- Four of these hang a small electronics plate below an aircraft's hub, with a 12 mm gap for leads and screw heads.
- Measured from the upper end face, along the axis: hub plate above 0, electronics plate below 12 mm. Both are 2 mm thick with 3.2 mm holes.
- M3 screws 5 mm long enter from both ends, through the plates.
- A controller screw with a 5.7 mm head stands 7.8 mm from the axis.
- The post must not turn while the second screw is driven.
- Together they carry 0.2 kg, about 6 N at 3 g.
- Damp outdoor air. 6,000 needed each year.

Two 5 mm screws through 2 mm plates each reach 3 mm into the post, so 6 mm remains between their tips. One M3 thread right through therefore serves both ends. It is tapped in one pass and leaves no blind hole to clear of chips.

The piece is turned from 7 mm hexagon bar in 6061-T6, 12 mm long, and anodised against damp. The flats take a spanner while the second screw is driven. At the corners the bar reaches 4 mm from its axis, which leaves 0.9 mm to the neighbouring screw head.

Corners are turned off at 30 degrees to a 6.4 mm end face. The thread has a 0.3 mm chamfer at both ends, so either end can go up.

The model, in CadQuery:

```python
"""Short post. z runs up from its lower end face; the upper one, the brief's datum, is at z = 12."""

import math
import cadquery as cq

M3 = (3, 5.5, 2.5)
LEAD_IN = 0.5
POST_AF = 7
SHORT_POST_L = 12
POST_CHAMFER = 0.3


def hexagon_bar(across_flats, height, end_d):
    """A length of hexagon bar whose corners are turned off at 30 degrees, down to end_d."""
    corner = across_flats / math.sqrt(3)
    drop = (corner + LEAD_IN - end_d / 2) * math.tan(math.radians(30))
    turned = (
        cq.Workplane("XZ")
        .polyline([
            (0, 0),
            (end_d / 2, 0),
            (corner + LEAD_IN, drop),
            (corner + LEAD_IN, height - drop),
            (end_d / 2, height),
            (0, height),
        ])
        .close()
        .revolve(360, (0, 0), (0, 1))
    )
    return cq.Workplane("XY").polygon(6, 2 * corner).extrude(height).intersect(turned)


POST_FACE_D = POST_AF - 2 * POST_CHAMFER

result = (
    hexagon_bar(POST_AF, SHORT_POST_L, POST_FACE_D)
    .faces(">Z")
    .workplane(origin=(0, 0, SHORT_POST_L))
    .hole(M3[0])  # M3 through
    .edges("%CIRCLE")
    .filter(lambda e: e.radius() < POST_AF / 4)
    .chamfer(POST_CHAMFER)
)
```
